A floor wiper trails behind our machine and must swing 30° each way, then stop. This part hangs on the upright swivel pin and carries the wiper's arm.

Datum: the swivel axis, at the centre height of a fixed 40 × 40 mm beam that crosses the machine. The axis runs through the middle of the beam. The swivel's lower bearing collar ends 29 mm below the datum. The pin has a 12 mm spigot for welding. The arm hinges on a level M8 bolt across the machine, 80 mm below and 3 mm behind the datum, inside a sleeve 72 mm long. The bolt must set 2 mm higher or 8 mm lower and be clamped there, to tilt the wiper.

If one end of the wiper is caught, the drives turn it against its stop with 128 N m. Everything gets wet. Output is 1,500 a year.

The fixed beam is close by, so it can be the stop. One 6 mm S235 plate is laser cut and bent three times: two legs go down for the arm, one tab goes up behind the beam. That saves separate stop parts.

The legs stand 72 mm apart, so the bolt clamps the sleeve between them. Each has an upright slot, 8.3 mm wide with 10 mm between end centres, for the 2 mm up and 8 mm down.

The tab's face lies 37.5 mm behind the axis and is 50 mm wide, so its corner meets the beam at 30°. There the lever is 40 mm, and 128 N m gives 3.2 kN. Spread over the tab's width, that bends it with about 200 MPa against a yield of 235. The force enters at one corner, so that corner may yield: after a hard jam the tab is what to look at.

A 12.2 mm hole takes the pin's spigot. The welded part is zinc plated.

The model, in CadQuery:

```python
"""Yoke. Its top lies on z = 0, which is 29.2 below the brief's datum; the swivel axis is x = y = 0, and x points forward"""

import math
import cadquery as cq


def sin(degrees):
    return math.sin(math.radians(degrees))


def cos(degrees):
    return math.cos(math.radians(degrees))


PIVOT_PLAY = 0.2
SWING_X, SWING, BEAM, BEAM_Z, KING_TUBE = -245, 30, (40, 40, 2, 4), 180, 56
YOKE_TOP = BEAM_Z - KING_TUBE / 2 - 1 - PIVOT_PLAY
YOKE_Y = 36
YOKE_T = 6
STOP_HALF = 25
STOP_REACH = (BEAM[0] / 2 + STOP_HALF * sin(SWING)) / cos(SWING)  # the yoke's tab meets the beam at the end of the swing
TRAIL_PIN = (-248, 100)
TRAIL_SLOT = (2, 8)  # the bolt is clamped in upright slots, so far up and down, to tilt the wiper


x, z = TRAIL_PIN[0] - SWING_X, TRAIL_PIN[1] - YOKE_TOP
up, down = TRAIL_SLOT
bottom = z - down - 14

# Bent sheets: the inner bend radius is YOKE_T, the outer one twice that
legs_inside = (
    cq.Workplane("XY", origin=(x, 0, bottom))
    .box(38, 2 * YOKE_Y, -YOKE_T - bottom, centered=(True, True, False))
    .edges("|X and >Z")
    .fillet(YOKE_T)
)
legs = (
    cq.Workplane("XY", origin=(x, 0, bottom))
    .box(38, 2 * (YOKE_Y + YOKE_T), -bottom, centered=(True, True, False))
    .edges("|X and >Z")
    .fillet(2 * YOKE_T)
    .cut(legs_inside)
)

tab_inside = (
    cq.Workplane("XY", origin=(-STOP_REACH, 0, 0))
    .box(STOP_REACH - 10, 2 * STOP_HALF, 32, centered=(False, True, False))
    .edges("|Y and <X and <Z")
    .fillet(YOKE_T)
)
tab = (
    cq.Workplane("XY", origin=(-STOP_REACH - YOKE_T, 0, -YOKE_T))
    .box(STOP_REACH + YOKE_T - 10, 2 * STOP_HALF, 32 + YOKE_T, centered=(False, True, False))
    .edges("|Y and <X and <Z")
    .fillet(2 * YOKE_T)
    .cut(tab_inside)
)

swivel_hole = cq.Workplane("XY").circle(12.2 / 2).extrude(-YOKE_T)
trail_slots = (
    cq.Workplane("XZ", origin=(x, 0, z + (up - down) / 2))
    .slot2D(up + down + 8.3, 8.3, 90)
    .extrude(YOKE_Y + YOKE_T, both=True)
)

result = legs.union(tab).cut(swivel_hole).cut(trail_slots)
```
